Design the upper half of the locking joint outside a child's left knee.

Datum: the knee axis and the joint's mid-plane; x back, y up the thigh, z outward.
- The lower half is a leaf 4 mm thick, with a head of 11.5 mm radius and a 0.3 mm washer on each side. Locked, a finger on the head rises to y 28. Its back rests on a face 13.5 mm from the axis, square to a line 40 degrees above rearward, and the locking ring holds its front at x −8. Unlocked, the leaf folds back 96 degrees.
- Pivot: a 6 mm screw from outside with a 90 degree head, and M6 × 0.5 at its inner end.
- A locking ring with a window of 16.2 × 11.2 mm slides 16 mm up. Its 2.5 mm pins, one on each side, start at x 3, y 27 and reach to 3.75 mm from the mid-plane.
- Thigh bar: 12 × 6.35 mm. Its outer face is at z −1.7 at y 54 and leans outward 4 degrees going up. The bar's end lies 4 mm on from there, and its tapped M4 holes 10 and 30 mm.
- 20 N m fore and aft; sweat; low mass. 40 a year.

The ring's window sets the section at 16 × 11 mm. Titanium grade 2 saves about 40% over steel and doesn't rust, and the fork is milled from plate.

A disc cutter opens the slot to 4.7 mm, which holds leaf and washers with 0.1 mm to spare and leaves two cheeks of 3.15 mm. The slot's floor is the slanted face that stops the leaf.

The outer cheek is reamed for the pivot and countersunk; the inner one is threaded. Grooves 2.9 mm wide and 2 mm deep on both faces end the ring's travel.

Above y 54 the tail turns with the bar. A channel 12 mm wide holds the bar between 2 mm flanks, so the moment goes through the flanks, and two countersunk M4 screws from outside only keep it there. Where the bar begins, the channel's section has a modulus of about 290 mm³: 20 N m gives some 70 MPa, well under the metal's yield of about 275.

CAD program (FreeCAD, mm):

```python
"""Left knee fork."""

import math
import FreeCAD as App
import Part
from FreeCAD import Vector

BAR_W = 12
SPLAY = 4
CHANNEL_FROM = 1.5
BAR_HOLES = (10, 30)
TAIL_L = 38
M4_CLEAR = 4.5
M4_HEAD = 9
CORNER_R = 2.5
FORK_T = 11
TONGUE_T = 4
SLIDE_WASHER_T = 0.3
PIN_D = 6
PIN_HEAD = 9
KNEE_R = 11.5
KNEE_BAR_W = 16
KNEE_BAR_L = 54
KNEE_FLOOR = 13.5
KNEE_FLOOR_TURN = 40
DROP_TRAVEL = 16
GUIDE_D = 2.5
GUIDE_AT = (3, 27)
GROOVE_W = 2.9
GROOVE_DEPTH = 2

# The end that takes a bar. Its channel opens toward the wearer; the drop ring passes over it.
TAIL_FLOOR = -1.7  # of the channel at the shoulder, measured outward
TAIL_WEB = 4.5  # behind the floor
TAIL_FLANK = 6.5  # above the floor

# On the channel's floor at the shoulder: x runs along the bar, and z out of the channel.
SEAT = App.Placement(
    Vector(0, KNEE_BAR_L, TAIL_FLOOR),
    App.Rotation(Vector(1, 0, 0), SPLAY) * App.Rotation(Vector(1, 1, 0), 180),
)


def box(x, y, z):
    return Part.makeBox(x[1] - x[0], y[1] - y[0], z[1] - z[0], Vector(x[0], y[0], z[0]))


SLOT_W = TONGUE_T + 2 * SLIDE_WASHER_T + 0.1


def screw_seat(grip):
    """A hole for a countersunk M4 screw; z = 0 on its head."""
    sink = (M4_HEAD - M4_CLEAR) / 2
    shank = Part.makeCylinder(M4_CLEAR / 2, grip, Vector(0, 0, -grip))
    cone = Part.makeCone(M4_CLEAR / 2, M4_HEAD / 2, sink, Vector(0, 0, -sink))
    head = Part.makeCylinder(M4_HEAD / 2, 6)
    return shank.multiFuse([cone, head])


def channel():
    """It flares at the tail's end, to lead the bar in, and runs on past it."""
    half = [(CHANNEL_FROM, BAR_W / 2), (TAIL_L - 2, BAR_W / 2), (TAIL_L + 2, BAR_W / 2 + 1), (TAIL_L + 10, BAR_W / 2 + 1)]
    corners = [Vector(x, -y, 0) for x, y in half] + [Vector(x, y, 0) for x, y in half[::-1]]
    solid = Part.Face(Part.makePolygon(corners + corners[:1])).extrude(Vector(0, 0, 10))
    return solid.makeFillet(CORNER_R, [e for e in solid.Edges if e.BoundBox.ZLength > 1])


def tail_cuts():
    """What is cut from a tail: both its sides from the shoulder on, the channel, and the holes."""
    waste = [box((0, TAIL_L + 20), (-20, 20), z) for z in ((-20, -TAIL_WEB), (TAIL_FLANK, 20))]
    waste.append(channel())
    # Countersunk screws come through a tail's web into the bar.
    for far in BAR_HOLES:
        place = App.Placement(Vector(far, 0, -TAIL_WEB), App.Rotation(Vector(1, 0, 0), 180))
        waste.append(screw_seat(TAIL_WEB + 1).transformed(place.toMatrix()))
    return [piece.transformed(SEAT.toMatrix()) for piece in waste]


def knee_fork_body():
    eye = Part.makeCylinder(KNEE_R, FORK_T, Vector(0, 0, -FORK_T / 2))
    tail = box((-KNEE_BAR_W / 2, KNEE_BAR_W / 2), (0, KNEE_BAR_L + TAIL_L), (-FORK_T / 2, FORK_T / 2))
    body = eye.fuse(tail).removeSplitter()
    root = math.sqrt(KNEE_R**2 - KNEE_BAR_W**2 / 4)
    roots = [e for e in body.Edges if e.BoundBox.ZLength > 1 and abs(e.CenterOfMass.y - root) < 0.01]
    return body.makeFillet(3.5, roots)


def groove(z):
    r = GROOVE_W / 2
    x = GUIDE_AT[0]
    middle = GUIDE_AT[1] + DROP_TRAVEL / 2
    reach = (DROP_TRAVEL + GUIDE_D) / 2
    low, high = middle - reach + r, middle + reach - r
    outline = Part.Wire([
        Part.LineSegment(Vector(x + r, low, z), Vector(x + r, high, z)).toShape(),
        Part.Arc(Vector(x + r, high, z), Vector(x, high + r, z), Vector(x - r, high, z)).toShape(),
        Part.LineSegment(Vector(x - r, high, z), Vector(x - r, low, z)).toShape(),
        Part.Arc(Vector(x - r, low, z), Vector(x, low - r, z), Vector(x + r, low, z)).toShape(),
    ])
    return Part.Face(outline).extrude(Vector(0, 0, GROOVE_DEPTH))


# Two cheeks on a solid body
part = knee_fork_body()
slot = box((-40, KNEE_FLOOR), (-40, 40), (-SLOT_W / 2, SLOT_W / 2))
part = part.cut(slot.rotated(Vector(0, 0, 0), Vector(0, 0, 1), KNEE_FLOOR_TURN))
for waste in tail_cuts():
    part = part.cut(waste)

# H7 in the outer cheek, M6 x 0.5 in the inner one
sink = (PIN_HEAD - PIN_D) / 2
part = part.cut(Part.makeCylinder(PIN_D / 2, FORK_T + 2, Vector(0, 0, -FORK_T / 2 - 1)))
part = part.cut(Part.makeCone(PIN_D / 2, PIN_HEAD / 2, sink, Vector(0, 0, FORK_T / 2 - sink)))

for z in (FORK_T / 2 - GROOVE_DEPTH, -FORK_T / 2):  # for the drop ring's guide pins
    part = part.cut(groove(z))

result = part.removeSplitter()
Part.show(result)
```
